This piece joins a gripper's finger to its slide. Let x be the jaw's travel, from -6 to +7 mm, and z run forward along the spin axis. The slide's carriage, 17 mm wide, offers its face at y = 7, centred on x = -0.5, z = 17.5, with M2 threads 13 x 12 apart. A rocker between y = 1.55 and 3.95 drives a 3 mm pin at x = 12, z = 22.5; the pin on which it turns, at x = 12, z = 10.5, ends at y = 4.1. The finger is 24 wide and centred on the axis; its sole lies at z = 33.5, its back at x = 17.5, and its M2.5 screws at x = 10.2, y = ±8.5. It brings up to 153 N along x, as far out as z = 57.5. An identical jaw works opposite, turned half round the axis. A sensing bar below reaches z = 28, and a 5 mm stem on the axis must stay clear when the jaws shut. So must the cap seat on the stem's end, a blade 1.5 thick along x and 24 wide, which comes down to z = 30 when pushed home. 600 a year, in a damp place.

The carriage sits to one side and the finger on the axis, so the jaw is a plate with a post that reaches across. Carriage and rocker leave 3.05 mm between them, and the end of the rocker's pivot only 2.9, so the plate is only 2.7 thick, which is why it is C45: aluminium would bend three times as far. Shoulders on both sides of the carriage stop the jaw from turning on its M2 screws.

The post crosses at z = 28.7, clear of the bar below and 0.4 mm above the other jaw's top at 28.3. Its weakest section, at the scallop, is 8.3 x 4.8 mm. 153 N at the fingertip twists it with at most about 4 N·m, or some 90 MPa.

A lip 1 mm high behind the finger takes the gripping force, so the finger's screws only hold it down. An 8.4 mm scallop in the post clears the stem when the jaws are shut. The rocker's pin is pressed into a 2.98 hole. Milled, tumbled, blackened and oiled. Blackening alone lets C45 rust in a damp place, so the jaw is dipped in dewatering oil straight afterwards, and the film is renewed with a little oil at each service. Its M2.5 threads are degreased again before the finger's screws go in, since their thread lock holds poorly on oil.

The model, in build123d:

```python
"""Jaw. A plate on the carriage, and a post that reaches across the other jaw's plate."""

from build123d import *

PITCH = {2: 0.4, 2.5: 0.45, 3: 0.5, 4: 0.7, 5: 0.8, 6: 1}  # ISO 261 coarse
CLEAR = {2: 2.3, 2.5: 2.9, 3: 3.4, 4: 4.5, 5: 5.5, 6: 6.6}  # clearance holes
SINK = {2: 4.6, 3: 6.8, 5: 11.4}  # 90 degree countersinks for ISO 10642
PIN_PRESS = 2.98
RAIL_7 = dict(w=7, h=4.7, waist=5.8, top=8, gap=1.3, wide=17, long=31.2, steel=21.8, holes=(13, 12), m=2, deep=2.5)
JAW_SHOULDER = 1.5
CARRIAGE_PLAY = 0.12  # a carriage's ground edge lies on one shoulder, and its other edge is this far from the other
PIVOT_Z, ROCKER_ARM = 10.5, 12  # both arms of a rocker are equal
CHEEK_IN = 15
JAW_RAIL_Z = 17.5
JAW_X, JAW_FACE = -0.5, 4.3  # middle of the right jaw's carriage, and the jaw's inner face
JAW_BACK = CHEEK_IN - RAIL_7["top"]
JAW_ENDS, JAW_BOTTOM, JAW_DECK, JAW_OVER = (-10.5, 15.5), 7.5, 28.3, 28.7
JAW_SILL, JAW_LEDGE = JAW_RAIL_Z - RAIL_7["wide"] / 2 - CARRIAGE_PLAY, JAW_RAIL_Z + RAIL_7["wide"] / 2
JAW_SCREWS = [(JAW_X + a * RAIL_7["holes"][0] / 2, JAW_RAIL_Z + b * RAIL_7["holes"][1] / 2) for a in (-1, 1) for b in (-1, 1)]
JAW_PIN_AT = (ROCKER_ARM, PIVOT_Z + ROCKER_ARM)
POST_IN, POST_OUT, POST_TOP, POST_R, POST_LIP = 7.6, 18.7, 33.5, 3, 1
POST_TAP = 4.3
SCALLOP_X, SCALLOP_D = 6.2, 8.4  # the post stands back behind the V in the finger's foot, and clear of the cap seat on the stem
FINGER_X = 17.5
FINGER_W = 24
FINGER_SCREWS = [(-7.3, y) for y in (-8.5, 8.5)]
DOWN = (Align.CENTER, Align.CENTER, Align.MAX)
FACING = {"+X": Rot(0, 90, 0), "-X": Rot(0, -90, 0), "+Y": Rot(-90, 0, 0), "-Y": Rot(90, 0, 0), "+Z": Rot(0, 0, 0), "-Z": Rot(180, 0, 0)}


def facing(way, *points):
    """Places on a face that looks the given way."""
    return [Pos(point) * FACING[way] for point in points]


def hole(d, depth, lead=0):
    Cylinder(d / 2, depth, align=DOWN, mode=Mode.SUBTRACT)
    if lead:
        Cone(d / 2, d / 2 + lead, lead, align=DOWN, mode=Mode.SUBTRACT)


def core(m):
    return round(m - PITCH[m], 2)


def drilled_depth(m, depth):
    return depth + 2 * PITCH[m]


def blind_thread(m, depth):
    hole(m, depth)
    hole(core(m), drilled_depth(m, depth))


def countersunk(m, depth):
    hole(CLEAR[m], depth, (SINK[m] - CLEAR[m]) / 2)


def span(x, y):
    """A rectangle between two x and two y."""
    return Polygon((x[0], y[0]), (x[1], y[0]), (x[1], y[1]), (x[0], y[1]), align=None)


with BuildPart() as jaw:
    with BuildSketch(Plane.XZ.offset(-JAW_FACE)):
        span(JAW_ENDS, (JAW_BOTTOM, JAW_LEDGE))
    extrude(amount=JAW_FACE - JAW_BACK)
    with BuildSketch(Plane.XZ.offset(-JAW_BACK)):
        span(JAW_ENDS, (JAW_BOTTOM, JAW_SILL))
    extrude(amount=-JAW_SHOULDER)
    with BuildSketch(Plane.XZ.offset(-JAW_FACE)) as near:
        span((JAW_ENDS[0], POST_OUT), (JAW_LEDGE, JAW_DECK))
        span((POST_IN, POST_OUT), (JAW_DECK, POST_TOP))
        fillet(near.vertices().sort_by_distance((POST_IN, JAW_DECK))[0], POST_R)
    extrude(amount=JAW_FACE - FINGER_W / 2)
    with BuildSketch(Plane.XZ):
        span((POST_IN, POST_OUT), (JAW_OVER, POST_TOP))
        span((FINGER_X, POST_OUT), (POST_TOP, POST_TOP + POST_LIP))
    extrude(amount=FINGER_W / 2, both=True)
    with Locations((SCALLOP_X, 0, POST_TOP)):
        hole(SCALLOP_D, POST_TOP - JAW_OVER)
    with Locations(*facing("-Y", *[(x, JAW_FACE, z) for x, z in JAW_SCREWS])):
        countersunk(2, JAW_BACK - JAW_FACE)
    with Locations(*facing("-Y", (JAW_PIN_AT[0], JAW_FACE, JAW_PIN_AT[1]))):
        hole(PIN_PRESS, JAW_BACK - JAW_FACE)
    far, near = [(FINGER_X + x, y, POST_TOP) for x, y in FINGER_SCREWS]
    with Locations(far):
        hole(2.5, POST_TOP - JAW_OVER)
    with Locations(near):
        blind_thread(2.5, POST_TAP)

result = jaw.part  # C45, blackened and dipped in dewatering oil
```
